- Valve in the oil circuit of a vacuum pump. At rest it shuts the feed, so that vacuum can't suck oil in; oil pressure opens it, and it spills the excess.
- It slides in a reamed 10 mm bore in cast iron, which ends in a 140° cone. Distances run outward from the cone's rim.
- Feed: 4.2 mm hole in the middle of the cone, its mouth 1 mm beyond the rim.
- Side holes of 3.3 mm: oil supply at 3.5 mm, spill at 11.5 mm, vent to the sump at 30 mm.
- A bought O-ring, 3 x 1.5 mm, closes on the cone.
- Spring: 8 mm outside, 1.8 N/mm. When shut, it presses with 6 N at 22.3 mm.
- Open at about 1.4 bar over the sump and spill below 2 bar; travel up to 5.5 mm.
- Mineral oil at about 70 °C, with some water.
- 3,000 a year.

This part must seal tightly and still slide freely in wet oil. I turn it from 303 bar, which cuts easily and won't rust fast in its bore.

The body measures 9.97 mm, so it has 0.03 mm of play. Ahead of it, a 7 mm nose leaves a 1.5 mm ring of oil at the supply hole, and the pressure can reach the body's front.

The O-ring sits in a 3 mm groove behind a 3.9 mm lip, which enters the feed hole. It touches the cone on a circle of about 5 mm, or 20 mm². With vacuum behind the feed, the valve opens at (6 + 0.1 × 20) / (78.5 - 20) = 0.14 N/mm², or 1.4 bar.

The body's edge reaches the spill hole after 3.25 mm. The spring is then squeezed 6.55 mm, which takes 6.55 × 1.8 / 78.5 = 0.15 N/mm², or 1.5 bar.

At full travel the back end stands at 27.8 mm, just short of the vent.

The part in CadQuery (millimetres):

```python
"""Distributor plunger. z runs outward from the nose's front, which stands 0.3 mm outside the cone's rim when shut."""

import cadquery as cq

PLUNGER_D = 10
PLUNGER_L = 22
PLUNGER_NOSE = 6
PLUNGER_RING, PLUNGER_CORD = 3, 1.5
PLUNGER_R = (PLUNGER_D - 0.03) / 2
PLUNGER_PROFILE = [(1.7, -2.5), (1.95, -2.1), (1.95, 0), (3.5, 0), (3.5, PLUNGER_NOSE), (PLUNGER_R - 0.3, PLUNGER_NOSE), (PLUNGER_R, PLUNGER_NOSE + 0.3), (PLUNGER_R, PLUNGER_L)]
PLUNGER_GROOVES = [(PLUNGER_RING, -PLUNGER_CORD, 0)]
profile = PLUNGER_PROFILE
grooves = PLUNGER_GROOVES

body = (
    cq.Workplane("XZ")
    .polyline([(0, profile[0][1]), *profile, (0, profile[-1][1])])
    .close()
    .revolve(360, (0, 0, 0), (0, 1, 0))
)
for d, z0, z1 in grooves:
    ring = cq.Workplane("XY", origin=(0, 0, z0)).circle(PLUNGER_R).circle(d / 2).extrude(z1 - z0)
    body = body.cut(ring)

result = body
```
